Two round openings in a robot's arm, each 132 mm across, need a removable cover that also holds the cable harness where it passes through. Round each opening, six M5 threads lie on a 146 mm circle, on a flat land that ends at about 162 mm, with a rubber gasket between. The harness passes the centre in a bought split rubber entry, made for sheet about 2 mm thick and a 54 mm hole with two flats 51 mm apart; the cables twist outside the arm, and the entry must not turn. The joint has to meet IP54, and 600 covers are needed a year.

Nothing here needs depth, so the cover is a flat disc of DC01 sheet, laser-cut, deburred and powder coated. The cable entry's slot sets the thickness, and 1.9 mm sheet fits it.

The diameter is 160 mm. That puts the screw circle midway between the opening and the edge, so each 5.5 mm hole has 4.25 mm of land inside it and as much outside. Water at a screw then still has gasket to pass.

The centre hole is 54 mm with flats 51 mm apart, cut in the same pass. The flats take the twist of the harness, which a round hole would leave to friction. They face two opposite screws, so the entry's position follows from how the cover is screwed on. The six holes are evenly spaced and would also let it on 60 degrees out either way, which would twist the harness; it is right when the flats run along the arm. Both openings take the same cover.

The model, in CadQuery:

```python
"""Arm cover."""

import cadquery as cq

SHEET = 1.9
CLEARANCE = {3: 3.4, 4: 4.5, 5: 5.5, 6: 6.6, 8: 9, 10: 11, 12: 13.5, 16: 18}
ENTRY_BORE = 54  # of every opening for the harness, so that it goes in with its plugs on

COVER_CIRCLE = 146
COVER_D = 160
ENTRY_FLATS = 51


def make_arm_cover():
    entry = (
        cq.Workplane("XY")
        .circle(ENTRY_BORE / 2)
        .extrude(SHEET)
        .intersect(cq.Workplane("XY").rect(ENTRY_FLATS, COVER_D).extrude(SHEET))
    )
    return (
        cq.Workplane("XY")
        .circle(COVER_D / 2)
        .polarArray(COVER_CIRCLE / 2, 0, 360, 6)
        .circle(CLEARANCE[5] / 2)
        .extrude(SHEET)
        .cut(entry)
    )


result = make_arm_cover()
```
